On a small racing robot car, this part carries the left rear wheel's fixed axle and its two motors. Measure x forward from the axle, y left from the car's centreline and z up from the track. The chassis top is at z 12, reaches y 49 and begins at x -4 there, with M3 holes at x 7.5 and 18.5 and 2 mm dowels at x 1.5 and 24.5, all at y 40. The axle, at z 20, has a 4 mm pilot and an M3 stud, and seats on an outer face at y 49.5. The motors are 23.8 mm across and stand 16.5 mm from the axle, 68° and 173° above forward; each has a 6.15 mm boss 1.7 mm long and two M2.6 screws 11.5 mm apart. A motor must come off with its 6.9 mm pinion still pressed on, 2.6 mm outside that face. A knock puts 24 N upward on the tread, 58.5 mm outside the face. We need two a year.

Two pieces a year rule out tooling, so this is 2 mm 5052-H32 sheet, cut by laser and bent once at a 2 mm inside radius. 5052 bends well at that radius.

The foot runs inward from the bend to y 36 and is 30 mm long. The knock bends it at the edge of the nuts: 24 N × 65 mm / 20 mm³ = 78 MPa, well under the 190 MPa or so at yield.

Two lobes of 12 mm radius back the motor cans. The boss holes are 6.2 mm, too small for the pinion to pass. So a 2.6 mm slot runs outward from each: the motor moves in by 2 mm, its boss leaves the hole, and its 2 mm shaft slides out along the slot.

The axle and motor holes are made in a jig after bending. The axle's height above the chassis then doesn't depend on how the bend turned out. The dowel holes are too fine for the laser: they are reamed after bending, through foot and chassis together, with the plate clamped square to the car. So the dowels set the wheel's toe.

The model, in FreeCAD:

```python
"""Rear motor plate left.

x is forward from the axle and z up from the track. y is to the left from the plate's inner face, which is 47.5 from the car's centreline.
"""

import math
import FreeCAD as App
import Part
from FreeCAD import Vector

SIDES = (-1, 1)  # of a motor's centre, for its two screws
SLIP = 0.02
CLEAR = {2: 2.4, 2.5: 2.9, 2.6: 2.9, 3: 3.4}  # clearance holes
DOWEL = 2
MODULE = 0.5
REAR_PINION, REAR_GEAR = (11, 0.4), (55, -0.4)
DRIVE_CENTRES = MODULE * (REAR_PINION[0] + REAR_GEAR[0]) / 2
MOTOR_HOLES = 11.5
MOTOR_SCREW = (2.6, 4)
REAR_MOTOR_ANGLES = (68, 173)
REAR_D = 40
AXLE_PILOT = (4, 1.2)
PLATE_T, PLATE_BEND, PLATE_LOBE = 2, 2, 12
BOSS_HOLE = 6.2
SHAFT_SLOT = (2, 2.6)
REAR_PLATE_Y = 47.5
REAR_FOOT, REAR_FOOT_Y = (-2, 28), 36
REAR_FOOT_SCREWS, REAR_FOOT_DOWELS = [(7.5, 40), (18.5, 40)], [(1.5, 40), (24.5, 40)]
CHASSIS_Z, CHASSIS_T = 10, 2  # height of its underside, thickness
DECK = CHASSIS_Z + CHASSIS_T


def polar(r, angle, centre=(0, 0)):
    return centre[0] + r * math.cos(math.radians(angle)), centre[1] + r * math.sin(math.radians(angle))


def elbow(x, centre, radius, thickness, start, turn):
    """The section of a bend in sheet."""
    inner, outer = (
        [Vector(x, *polar(r, start + turn * t, centre)) for t in (0, 0.5, 1)]
        for r in (radius, radius + thickness)
    )
    return Part.Face(Part.Wire([
        Part.Arc(*inner).toShape(),
        Part.makeLine(inner[2], outer[2]),
        Part.Arc(*reversed(outer)).toShape(),
        Part.makeLine(outer[0], inner[0]),
    ]))


def drive_holes(wheel_d, angles):
    """x, z and diameter of a motor plate's holes for the axle and the motors."""
    axle = (0, wheel_d / 2)
    holes = [(axle, AXLE_PILOT[0])]
    for angle in angles:
        motor = polar(DRIVE_CENTRES, angle, axle)
        holes += [(motor, BOSS_HOLE)] + [(polar(MOTOR_HOLES / 2, angle + s * 90, motor), CLEAR[MOTOR_SCREW[0]]) for s in SIDES]
    return holes


def shaft_slot(motor, angle):
    start, width = SHAFT_SLOT
    slot = Part.makeBox(PLATE_LOBE + 1 - start, PLATE_T, width, Vector(start, 0, -width / 2))
    slot.rotate(Vector(0, 0, 0), Vector(0, -1, 0), angle)
    slot.translate(Vector(motor[0], 0, motor[1]))
    return slot


def rear_plate_outline(upper, lower, knee):
    """The upright's face at y = 0, round both motors and down to the bend."""
    tilt = sum(REAR_MOTOR_ANGLES) / 2 - 90
    under = polar(PLATE_LOBE, tilt - 90, lower)
    points = [
        under,
        (under[0] + (knee - under[1]) / math.tan(math.radians(tilt)), knee),
        (REAR_FOOT[1], knee),
        (REAR_FOOT[1], knee + 3),
        (upper[0] + PLATE_LOBE, knee + 7),
        (upper[0] + PLATE_LOBE, upper[1]),
    ]
    points = [Vector(x, 0, z) for x, z in points]
    upper_mid, upper_end = (Vector(x, 0, z) for x, z in (polar(PLATE_LOBE, a, upper) for a in ((tilt + 90) / 2, tilt + 90)))
    lower_start, lower_mid = (Vector(x, 0, z) for x, z in (polar(PLATE_LOBE, a, lower) for a in (tilt + 90, tilt + 180)))
    edges = [Part.makeLine(a, b) for a, b in zip(points, points[1:])]
    edges += [
        Part.Arc(points[-1], upper_mid, upper_end).toShape(),
        Part.makeLine(upper_end, lower_start),
        Part.Arc(lower_start, lower_mid, points[0]).toShape(),
    ]
    return Part.Face(Part.Wire(edges))


def rear_plate_blank():
    knee = DECK + PLATE_T + PLATE_BEND
    upper, lower = (polar(DRIVE_CENTRES, a, (0, REAR_D / 2)) for a in REAR_MOTOR_ANGLES)
    length = REAR_FOOT[1] - REAR_FOOT[0]

    upright = rear_plate_outline(upper, lower, knee).extrude(Vector(0, PLATE_T, 0))
    for motor, angle in zip((upper, lower), REAR_MOTOR_ANGLES):
        upright = upright.cut(shaft_slot(motor, angle))

    bend = elbow(REAR_FOOT[0], (-PLATE_BEND, knee), PLATE_BEND, PLATE_T, -90, 90).extrude(Vector(length, 0, 0))

    edge_y = REAR_FOOT_Y - REAR_PLATE_Y
    foot = Part.makeBox(length, -PLATE_BEND - edge_y, PLATE_T, Vector(REAR_FOOT[0], edge_y, DECK))
    corners = [
        e for e in foot.Edges
        if abs(e.CenterOfMass.y - edge_y) < 1e-6 and abs(e.CenterOfMass.z - DECK - PLATE_T / 2) < 1e-6
    ]
    foot = foot.makeFillet(2, corners)
    for places, d in ((REAR_FOOT_SCREWS, CLEAR[3]), (REAR_FOOT_DOWELS, DOWEL + SLIP)):
        for x, y in places:
            foot = foot.cut(Part.makeCylinder(d / 2, PLATE_T, Vector(x, y - REAR_PLATE_Y, DECK)))

    return upright.multiFuse([bend, foot]).removeSplitter()


blank = rear_plate_blank()
holes = drive_holes(REAR_D, REAR_MOTOR_ANGLES)

plate = blank
for (x, z), d in holes:
    plate = plate.cut(Part.makeCylinder(d / 2, PLATE_T, Vector(x, 0, z), Vector(0, 1, 0)))

result = plate.removeSplitter()
Part.show(result)
```
